The link next to the knuckle in every digit of a robot hand, thumb included. Datum: lower pin, x along it, z toward the fingertip, mm.

- Lower joint: cheeks 13 apart, radius 10.6, with a floor 8.9 below the pin, 7.2 in the thumb. Two bushes, 5.5 outside, 2.5 long over 0.5 flanges, run on a 4 journal beside pulleys 13.6 across and 7.8 wide in all.
- Upper joint: 2 x 18 dowel at z = 37; the next link, 17 thick with shoulders of radius 10.9, fills 12.9 between cheeks, with pulleys 13.6 across.
- Both bend 90 degrees each way, save the thumb's lower joint: 28 toward -y, 60 toward +y.
- 0.8 tendons pass along z at (1.7, -6), (-1.7, 6).
- In the fingers, 0.8 cords cross between the joints, from radius 5.4 below to 6 above, at x = ±0.45.
- Two more cords end on 2 mm pins at ±(3.1, 5), z = 26.4.
- The thumb's two tendons end on a 2 mm pin at z = 8.4.
- A 1 mm soft band lies flush in the 19 x 17.5 outside.
- Tendon 152 N, 221 at peak; fingertip, 99 from the datum, 9 N.
- 1,000 a year.

Two-way bending decides the form: a tongue below, an open fork above, and the same clearance on both faces. The tongue is 11.9 mm wide, so with two 0.5 mm flanges it has 0.1 mm of play in the fork below. A 7.9 mm slot takes the pulleys and leaves two 2 mm lugs, just the length of the bushes' bodies. Shoulders of 10.9 mm radius ride round the cheeks of 10.6. At 90 degrees the link's own face comes 8.75 mm below the lower pin, which leaves only 0.15 mm over the fingers' floor. The thumb's lower joint bends 60 at most, so there the pulleys come nearest, 0.4 mm over its floor.

The upper fork has 3 mm cheeks, 13 mm apart, and the dowel is pressed into them. Its floor lies 8.9 mm below the pin, which clears the 6.8 mm pulley radius. The next link's face sets the depth: at 90 degrees it comes 8.5 mm below the pin, and 0.4 mm is left.

Between the joints a cross window of 9.4 x 13.4 mm opens the core, where the slanted cords cross. Tendons get straight 1.6 mm holes. The cord pins slide in from the sides, and the band shuts them in. The thumb's anchor hole is in every copy, so one piece serves all digits.

It is milled from 7075, for strength in the thin lugs and cheeks.

The part in build123d (millimetres):

```python
"""First segment. The first cords pass through the slot in its ceiling. In the thumb the base's two tendons end there, on one anchor pin and on tangents of their pulley."""

import math
from build123d import *

ROOT_SECTION = (19, 17.5, 8)
FIRST_LENGTH = 37
MIDDLE_LENGTH = 28
FORK_GAP, TONGUE_WIDTH, TONGUE_SLOT = 13, 11.9, 7.9
CHEEK_R, SHOULDER_R, LUG_R = 10.6, 10.9, 6.5
WINDOW_DEPTH, SHOULDER_HEIGHT, RIM = 8.9, 6.9, 0.6
BAND_WALL = 1
PIN_D = 2
PIN_PRESS = 0.02
LEAD_IN, CORNER = 0.3, 2.1  # chamfer at a seat's mouth; radius in the cross window's corners
BUSH = (4, 5.5, 2.5, 8)
TENDON_HOLE = 1.6
CORD_HOLE = 1.5
JOINT_R = 6
KNUCKLE_R = 5.4
WRAP_X, TENDON_X = (3, 2), 1.4  # lanes: a tendon into and out of its turn at the knuckle, and at the middle joint
CORD_X = ((0.45, 0.45), (3.1, 1.6))  # lanes of each pair of cords, at its lower and its upper joint
CORE_WINDOW, CORE_WINDOW_Z = (9.4, 13.4), 18.7
ANCHOR_Z, ANCHOR_Y = 8.4, (0, 5, 3)  # over a segment's own pin: height, and offset in the first, the middle and the tip segment
LOWER_ANCHOR_DROP, LOWER_ANCHOR_Y = 10.6, (6.4, 5)  # under a fork's pin: depth, and offset in the knuckle and the first segment
EYE_ROOM, FINE_CORNER = 2, 1.1  # from an anchor pin's axis to the walls round its eye; the radius in their corners
CORD_SLOT = (2.6, 8.8)
CORD_PIN_PLAY = 0.05
KNUCKLE_REACH = 17
LOW = (Align.CENTER, Align.CENTER, Align.MIN)
HIGH = (Align.CENTER, Align.CENTER, Align.MAX)
SUB = Mode.SUBTRACT
sin = lambda degrees: math.sin(math.radians(degrees))
cos = lambda degrees: math.cos(math.radians(degrees))
SIDES = (-1, 1)  # of a pair of tendons or cords: front and back
CORD_SPANS = ((KNUCKLE_R, FIRST_LENGTH), (JOINT_R, MIDDLE_LENGTH))  # of each pair of cords: its lower pulley, and the segment in which it crosses
CROSSINGS = [math.degrees(math.asin((r + JOINT_R) / length)) for r, length in CORD_SPANS]


def facing(point, normal):
    """A place at point whose z is the normal."""
    return Plane(point, z_dir=normal).location


def cord_way(j, side, z):
    """The place at height z in segment j of the cord that crosses to that side of the next joint. Its z points back along the cord."""
    (r, length), (lower, upper), lean = CORD_SPANS[j], CORD_X[j], CROSSINGS[j]
    start = Vector(side * lower, -side * r * cos(lean), r * sin(lean))
    end = Vector(side * upper, side * JOINT_R * cos(lean), length - JOINT_R * sin(lean))
    return facing(start + (end - start) * ((z - start.Z) / (end.Z - start.Z)), start - end)


def turned(outline):
    """The solid of revolution of (radius, z) corners."""
    with BuildPart() as part:
        with BuildSketch(Plane.XZ):
            Polygon(*outline, align=None)
        revolve(axis=Axis.Z)
    return part.part


def seat(d, length, lead=LEAD_IN, both=True):
    """A fitting bore from z = 0 down, with a lead-in at its mouth and, if both, at its far end."""
    far = [(d / 2, lead - length), (d / 2 + lead, -length)] if both else [(d / 2, -length)]
    return turned([(0, 0), (d / 2 + lead, 0), (d / 2, -lead), *far, (0, -length)])


def bar(section, z0, z1, less=0):
    """A length of a digit's rounded section."""
    with BuildPart() as part:
        with BuildSketch(Plane.XY.offset(z0)):
            RectangleRounded(section[0] - 2 * less, section[1] - 2 * less, section[2] - less)
        extrude(amount=z1 - z0)
    return part.part


def round_pin(r, length=30):
    """The room within r of the pin at the origin."""
    with BuildPart() as part:
        Cylinder(r, length, rotation=(0, 90, 0))
    return part.part


def tongue(section, top):
    """A segment from its two lugs up to top, with the shoulders that ride on the cheeks below."""
    sides = [facing((side * TONGUE_WIDTH / 2, 0, 0), (side, 0, 0)) for side in (-1, 1)]
    with BuildPart() as part:
        add(bar(section, SHOULDER_HEIGHT, top))
        with Locations(*sides):
            Cylinder(SHOULDER_R, section[0], align=LOW, mode=SUB)
        with BuildSketch(Plane.YZ):
            Circle(LUG_R)
            Rectangle(2 * LUG_R, SHOULDER_HEIGHT, align=(Align.CENTER, Align.MIN))
        extrude(amount=TONGUE_WIDTH / 2, both=True)
        with Locations((0, 0, SHOULDER_HEIGHT)):
            Box(TONGUE_SLOT, 30, 30, align=HIGH, mode=SUB)
        with Locations(*sides):
            add(seat(BUSH[1], TONGUE_WIDTH / 2, both=False), mode=SUB)
    return part.part


def fork(section, bottom, pin, depth=WINDOW_DEPTH):
    """A segment from bottom up to the two round-topped cheeks that hold the pin at that height."""
    with BuildPart() as part:
        with BuildSketch(Plane.YZ):
            with Locations((0, pin)):
                Circle(CHEEK_R)
                Rectangle(2 * CHEEK_R, pin - bottom, align=(Align.CENTER, Align.MAX))
        extrude(amount=section[0], both=True)
        add(bar(section, bottom, pin + CHEEK_R + 1), mode=Mode.INTERSECT)
        with Locations((0, 0, pin - depth)):
            Box(FORK_GAP, 30, 30, align=LOW, mode=SUB)
        with Locations(facing((section[0] / 2, 0, pin), (1, 0, 0))):
            add(seat(PIN_D - PIN_PRESS, section[0]), mode=SUB)
    return part.part


def band_top(length):
    return length - WINDOW_DEPTH - RIM


def segment(section, length):
    """Tongue, a core that is sunk for the band, and fork."""
    with BuildPart() as part:
        add(tongue(section, SHOULDER_R + 2))
        add(round_pin(SHOULDER_R + RIM), mode=Mode.INTERSECT)
        with BuildPart():
            add(bar(section, SHOULDER_HEIGHT, band_top(length), BAND_WALL))
            add(round_pin(SHOULDER_R + RIM), mode=SUB)
        add(fork(section, band_top(length), length))
    return part.part


def anchor_seat():
    """Along x, for a pressed anchor pin."""
    return round_pin((PIN_D - PIN_PRESS) / 2)


TENDON_WAYS = [(-side * (WRAP_X[1] + TENDON_X) / 2, side * JOINT_R) for side in SIDES]
UPPER_ANCHORS = [[(0, -side * y, ANCHOR_Z) for side in (SIDES if y else (1,))] for y in ANCHOR_Y]
LOWER_ANCHORS = [[(side * lanes[0], side * y, reach - LOWER_ANCHOR_DROP) for side in SIDES] for lanes, y, reach in zip(CORD_X, LOWER_ANCHOR_Y, (KNUCKLE_REACH, FIRST_LENGTH))]
SHORT_ANCHORS = [facing((0, y, z), (x, 0, 0)) for x, y, z in LOWER_ANCHORS[1]]  # at each pin's inner end


def eye_slots():
    """In the floor of the first segment's fork, for the lower eyes of the second cords."""
    with BuildSketch() as sketch:
        for side, (x, y, _) in zip(SIDES, LOWER_ANCHORS[1]):
            with Locations((x, y - side * EYE_ROOM / 2)):
                SlotOverall(3 * EYE_ROOM, 2 * FINE_CORNER, rotation=90)
    return sketch.sketch


def cord_slot():
    with BuildSketch() as sketch:
        SlotOverall(*CORD_SLOT[::-1], rotation=90)
    return sketch.sketch


floor = FIRST_LENGTH - WINDOW_DEPTH
with BuildPart() as part:
    add(segment(ROOT_SECTION, FIRST_LENGTH))
    with BuildSketch(Plane.YZ):
        with Locations((0, CORE_WINDOW_Z)):
            RectangleRounded(*CORE_WINDOW, CORNER)
    extrude(amount=ROOT_SECTION[0], both=True, mode=SUB)
    with BuildSketch(Plane.XY.offset(SHOULDER_HEIGHT)):
        add(cord_slot())
    extrude(amount=CORE_WINDOW_Z - SHOULDER_HEIGHT, mode=SUB)
    with BuildSketch(Plane.XY.offset(floor)):
        add(eye_slots())
    extrude(amount=WINDOW_DEPTH - LOWER_ANCHOR_DROP - EYE_ROOM, mode=SUB)
    with Locations(*TENDON_WAYS):
        Cylinder(TENDON_HOLE / 2, FIRST_LENGTH, align=LOW, mode=SUB)
    with Locations(*(cord_way(0, side, CORE_WINDOW_Z) for side in SIDES)):
        Cylinder(CORD_HOLE / 2, FIRST_LENGTH / 2, align=HIGH, mode=SUB)
    with Locations(*UPPER_ANCHORS[0]):
        add(anchor_seat(), mode=SUB)
    with Locations(*SHORT_ANCHORS):  # the band keeps these pins in
        Cylinder((PIN_D + CORD_PIN_PLAY) / 2, ROOT_SECTION[0], align=LOW, mode=SUB)

result = part.part
```
